Zero is the rear end face of a servo motor's housing, positive to the rear; sizes in mm, angles clockwise from the top, seen from the shaft end. Design the piece that closes this end and holds bearing, brake and encoder in line.

- Housing: 138 square with a channel along each corner (walls 44 from the middle, floor slanting from 55/44 to 44/55), bore 126 JS7, four M5 on 143 from 30°, 4 dowel at radius 68.5, 248°.
- Bearing: 47 × 14, from −54 to −40, clamped from behind by a 72 plate with three M4 on 60 from 60°.
- Brake body: 100 across, back at −57.5 on 0.5 shims, 52 pilot bore, four M5 on 80 from 45°. Its leads leave rearward at radius 39, 22°, in an 8 sleeve.
- Encoder: 50 across, from −31 to −3; its cable rises at the top, at −21, through a grommet for an 18 hole, 5 thick.
- Cover: seats at 6, 98 spigot 8 long, four M4 on 110 from 45°.

Loads are 330 N radial, 540 N rearward and 36 N m from the brake, at up to 111 °C and IP65. We build 2,500 a year.

Bearing and brake lie at least 40 mm inside the housing, while the cover sits outside it. A deep cup joins them in one piece. Pressure die casting in A380 suits its 4 mm wall and 5 mm floor, and 2,500 a year can carry the die. The wall has 1.5° of draft.

The bearing seat and the housing register are turned in one chucking, with a tool that reaches behind the rim, so the shaft's centre does not depend on a second set-up. The seat is 13.8 mm deep. The 14 mm bearing stands 0.2 mm proud, so the clamp plate presses on the ring and not on the hub.

Four ribs, 7 mm high, stiffen the floor between hub and wall. The brake centres on a 3 mm pilot and bolts through the floor. The cable's round window spans nearly the grommet's 5 mm, because the wall is curved. An O-ring groove in the register seals the joint, and four bridges inside the rim take the cover's screws.

CAD program (build123d, mm):

```python
"""Rear shield. Z points to the rear, from zero at the housing's rear end face; X points up.

A name that ends in _AT is a distance behind the motor's front flange face, which lies 349 in front of that zero.
"""

from functools import cache
from math import cos, radians, sin, tan
from build123d import *

SLIP, REGISTER_PLAY = 0.04, 0.05  # play of a slip fit and of a register (JS7/js6 about it), off the shaft
BORE_OVER = 0.01
LEAD_IN = 0.5
PITCH = {3: 0.5, 4: 0.7, 5: 0.8, 8: 1.25}
CLEAR = {3: 3.4, 4: 4.5, 5: 5.5}
DRILL_POINT = 140
GROOVE_W = 2.7
GROOVE_DEPTH = 1.6
DRAFT = 2
SKIM = 0.6  # machining stock on pressure die castings
TIE_PCD = 143
TIE_ANGLE = 30
REGISTER_L = 9
GROOVE_FROM = 3
DOWEL_D = 4
DOWEL_R = 68.5
DOWEL_ANGLE = 248
BODY, BODY_L, BODY_R = 138, 355, 1.5
EAR, EAR_BEVEL, CHANNEL = 44, 4, 55  # corner channels: wall, edge bevel and floor, from the middle
RIM_T = 6  # rim of the rear shield
HOUSING_END_AT = BODY_L - RIM_T
REAR_REGISTER = 126
REAR_BEARING, REAR_BEARING_AT = (20, 47, 14), 295  # 6204
REAR_SEAT_D = REAR_BEARING[1] + BORE_OVER
REAR_BEARING_END_AT = REAR_BEARING_AT + REAR_BEARING[2]
BRAKE_SEAT_AT = 292
BRAKE_PCD = 80
PILOT_D = 52
PILOT_H = 3
OUTLET_R = 39
OUTLET_ANGLE = 22
OUTLET_HOLE = 12
RETAINER_D = 72
RETAINER_ID = 41
RETAINER_PCD = 60
RETAINER_ANGLE = 60
NIP = 0.2  # the rear bearing stands proud of its hub, so that the retainer clamps it
CUP_FLOOR = BRAKE_SEAT_AT - HOUSING_END_AT
CUP_WEB, CUP_WALL, CUP_BORE, CUP_DRAFT, CUP_HUB_D = 5, 4, 94, 1.5, 57
CUP_SEAT, CUP_HUB = REAR_BEARING_AT - HOUSING_END_AT, REAR_BEARING_END_AT - NIP - HOUSING_END_AT
CUP_RING_BORE, CUP_BOSS_D, CUP_RIB_T, CUP_RIB_H = 117, 10, 3, 7
COVER_PCD = 110
COVER_SPIGOT = 98
COVER_SPIGOT_L = 8
COVER_THREAD, COVER_DRILL, COVER_BOSS_H = 7.5, 9.5, 7
BOX_AT = 224
SIGNAL_HOLE = 18
SIGNAL_Y = 104


def lean(height, angle=DRAFT):
    """How far a drafted wall moves over its height."""
    return height * tan(radians(angle))


def polar(r, angle):
    return r * cos(radians(angle)), r * sin(radians(angle))


def circle_of(pcd, count, start=0):
    return [polar(pcd / 2, start + 360 * k / count) for k in range(count)]


def figure(points, plane=Plane.XY):
    """A closed figure; a third number rounds that corner."""
    with BuildSketch(plane) as sketch:
        Polygon(*[p[:2] for p in points], align=None)
        for p in points:
            if len(p) > 2:
                fillet(sketch.vertices().sort_by_distance((*p[:2], 0))[0], p[2])
    return sketch.sketch


def half_section(points):
    """Radius and z, to be revolved about Z."""
    return figure(points, Plane.XZ)


def drilled(d, depth):
    """A blind hole down from z = 0, with the drill's point."""
    with BuildPart() as hole:
        revolve(half_section([(0, 0), (d / 2, 0), (d / 2, -depth), (0, -depth - lean(d / 2, 90 - DRILL_POINT / 2))]), Axis.Z)
    return hole.part


def tapped(d, thread, depth):
    with BuildPart() as hole:
        add(drilled(d - PITCH[d], depth))
        Cylinder(d / 2, thread, align=(Align.CENTER, Align.CENTER, Align.MAX))
    return hole.part


def register(bore, root, way):
    """Outline of a spigot with its O-ring groove, from its shoulder at root."""
    r, floor = (bore - REGISTER_PLAY) / 2, bore / 2 - GROOVE_DEPTH
    a, b = root + way * GROOVE_FROM, root + way * (GROOVE_FROM + GROOVE_W)
    return [(r, root), (r, a), (floor, a), (floor, b), (r, b)]


def body_outline():
    """The housing's section: four flats and four corner channels."""
    flat = BODY / 2
    corner = [(flat, EAR - EAR_BEVEL), (flat - EAR_BEVEL, EAR), (CHANNEL, EAR)]
    corner += [(y, x) for x, y in reversed(corner)]
    turns = [(1, 0), (0, 1), (-1, 0), (0, -1)]
    return [(x * c - y * s, x * s + y * c, BODY_R) for c, s in turns for x, y in corner]


TIES = circle_of(TIE_PCD, 4, TIE_ANGLE)
DOWEL = polar(DOWEL_R, DOWEL_ANGLE)
OUTLET = polar(OUTLET_R, OUTLET_ANGLE)
BRAKE_SCREWS = circle_of(BRAKE_PCD, 4, 45)
RETAINER_SCREWS = circle_of(RETAINER_PCD, 3, RETAINER_ANGLE)
COVER_SCREWS = circle_of(COVER_PCD, 4, 45)
SHIELD_BORE = [  # from the hub's end to the brake's pilot
    (REAR_SEAT_D / 2 + LEAD_IN, CUP_HUB), (REAR_SEAT_D / 2, CUP_HUB - LEAD_IN),
    (REAR_SEAT_D / 2, CUP_SEAT), (RETAINER_ID / 2, CUP_SEAT), (RETAINER_ID / 2, CUP_FLOOR - PILOT_H - 1)]
SHIELD_MOUTH = [
    (COVER_SPIGOT / 2 + 0.6, RIM_T), (COVER_SPIGOT / 2, RIM_T - 1.5),
    (COVER_SPIGOT / 2, RIM_T - COVER_SPIGOT_L - 1), (COVER_SPIGOT / 2 - 1.5, RIM_T - COVER_SPIGOT_L - 2.5)]
CUP_WINDOW_Z = BOX_AT + SIGNAL_Y - HOUSING_END_AT
RETAINER_THREAD, RETAINER_DRILL = 8, 10


@cache
def shield_casting():
    """Pressure die casting, parted at the front of the rim."""
    s, floor, r = SKIM, CUP_FLOOR + CUP_WEB, CUP_BORE / 2
    front, hub, seat = CUP_FLOOR - PILOT_H - s, CUP_HUB + s, REAR_BEARING[1] / 2 - s
    with BuildPart() as casting:
        extrude(figure(body_outline(), Plane.XY.offset(-s)), RIM_T + s)
        draft(casting.faces().sort_by(Axis.Z)[1:-1], Plane.XY, DRAFT)
        fillet(casting.edges().group_by(Axis.Z)[-1], 0.8)
        with BuildSketch(Plane.XY.offset(-REGISTER_L)):
            Circle(REAR_REGISTER / 2 - 2)
        extrude(amount=2 * REGISTER_L, mode=Mode.SUBTRACT)
        revolve(half_section([
            (RETAINER_ID / 2 - s - 0.3, front), (RETAINER_ID / 2 - s, CUP_SEAT + s), (seat - 0.3, CUP_SEAT + s, 0.8), (seat + 0.2, hub),
            (CUP_HUB_D / 2, hub), (CUP_HUB_D / 2 + 0.6, floor, 1.5), (r, floor, 2), (r + lean(RIM_T - floor, CUP_DRAFT), RIM_T),
            (REAR_REGISTER / 2 + 2, RIM_T), (REAR_REGISTER / 2 + 2, -s), (REAR_REGISTER / 2 + s + 0.2, -s, 0.8), (REAR_REGISTER / 2 + s - 0.1, -REGISTER_L),
            (CUP_RING_BORE / 2 + 0.5, -REGISTER_L), (CUP_RING_BORE / 2, 1, 1.2), (r + CUP_WALL + lean(-floor, CUP_DRAFT), 1, 1.2),
            (r + CUP_WALL - 0.2, CUP_FLOOR - s, 2.5), (PILOT_D / 2 + s + 0.2, CUP_FLOOR - s, 0.8), (PILOT_D / 2 + s, front)]), Axis.Z)
        with BuildSketch(Plane.XY.offset(floor - 1)):  # bosses of the retainer, tied to the hub
            with Locations(*RETAINER_SCREWS):
                Circle(CUP_BOSS_D / 2 + 0.2)
        extrude(amount=hub - floor + 1, taper=DRAFT)
        with BuildSketch(Plane.XY.offset(floor - 1)):
            with PolarLocations((r + CUP_HUB_D / 2) / 2, 4):
                Rectangle(r - CUP_HUB_D / 2 + 3, CUP_RIB_T + 0.8)
        extrude(amount=CUP_RIB_H + 1, taper=3)
        fillet(casting.edges().filter_by(GeomType.LINE).filter_by_position(Axis.Z, floor - 0.01, floor + 0.01), 1)
        with BuildSketch(Plane.XY.offset(2)):  # bridges for the cover's screws
            with PolarLocations(COVER_PCD / 2 + 0.5, 4, 45):
                Rectangle(CUP_BOSS_D + 1, CUP_BOSS_D - 1)
        extrude(amount=-COVER_BOSS_H - 2, taper=3)
        with Locations(*[(*p, hub) for p in RETAINER_SCREWS], *[(*p, RIM_T) for p in COVER_SCREWS]):  # cored for the drill
            Cone(1.15, 1.5, COVER_THREAD, align=(Align.CENTER, Align.CENTER, Align.MAX), mode=Mode.SUBTRACT)
        with Locations(*[(*polar(RETAINER_PCD / 2 + 1, RETAINER_ANGLE + 120 * k), CUP_FLOOR - s) for k in range(3)]):
            Cone(3, 2.6, 3.5, align=(Align.CENTER, Align.CENTER, Align.MIN), mode=Mode.SUBTRACT)
    return casting.part


r, pilot, front = (REAR_REGISTER - REGISTER_PLAY) / 2, (PILOT_D - SLIP) / 2, CUP_FLOOR - PILOT_H
with BuildPart() as shield:
    add(shield_casting())
    revolve(half_section([  # register, rim and brake seat, turned
        (BODY, 0), *register(REAR_REGISTER, 0, -1), (r, 1.5 - REGISTER_L), (r - 0.6, -REGISTER_L), (r - 0.6, CUP_FLOOR),
        (pilot, CUP_FLOOR), (pilot, front + LEAD_IN), (pilot - LEAD_IN, front), (0, front), (0, 2 * front), (BODY, 2 * front)]),
        Axis.Z, mode=Mode.SUBTRACT)
    revolve(half_section([  # cover seat, hub and bearing seat, bored
        (0, RIM_T), *SHIELD_MOUTH, (RETAINER_D / 2 + 1, SHIELD_MOUTH[-1][1]), (RETAINER_D / 2 + 1, CUP_HUB), *SHIELD_BORE,
        (0, front - 1)]), Axis.Z, mode=Mode.SUBTRACT)
    with Locations(*TIES, *BRAKE_SCREWS):
        Hole(CLEAR[5] / 2)
    with Locations(DOWEL):
        Hole((DOWEL_D + 0.1) / 2)
    with Locations(OUTLET):
        Hole(OUTLET_HOLE / 2)
    with Locations(*[(*p, CUP_HUB) for p in RETAINER_SCREWS]):
        add(tapped(4, RETAINER_THREAD, RETAINER_DRILL), mode=Mode.SUBTRACT)
    with Locations(*[(*p, RIM_T) for p in COVER_SCREWS]):
        add(tapped(4, COVER_THREAD, COVER_DRILL), mode=Mode.SUBTRACT)
    with BuildSketch(Plane.YZ.offset(RETAINER_D / 2)):
        with Locations((0, CUP_WINDOW_Z)):
            Circle(SIGNAL_HOLE / 2)
    extrude(amount=BODY / 2, mode=Mode.SUBTRACT)

result = shield.part
```
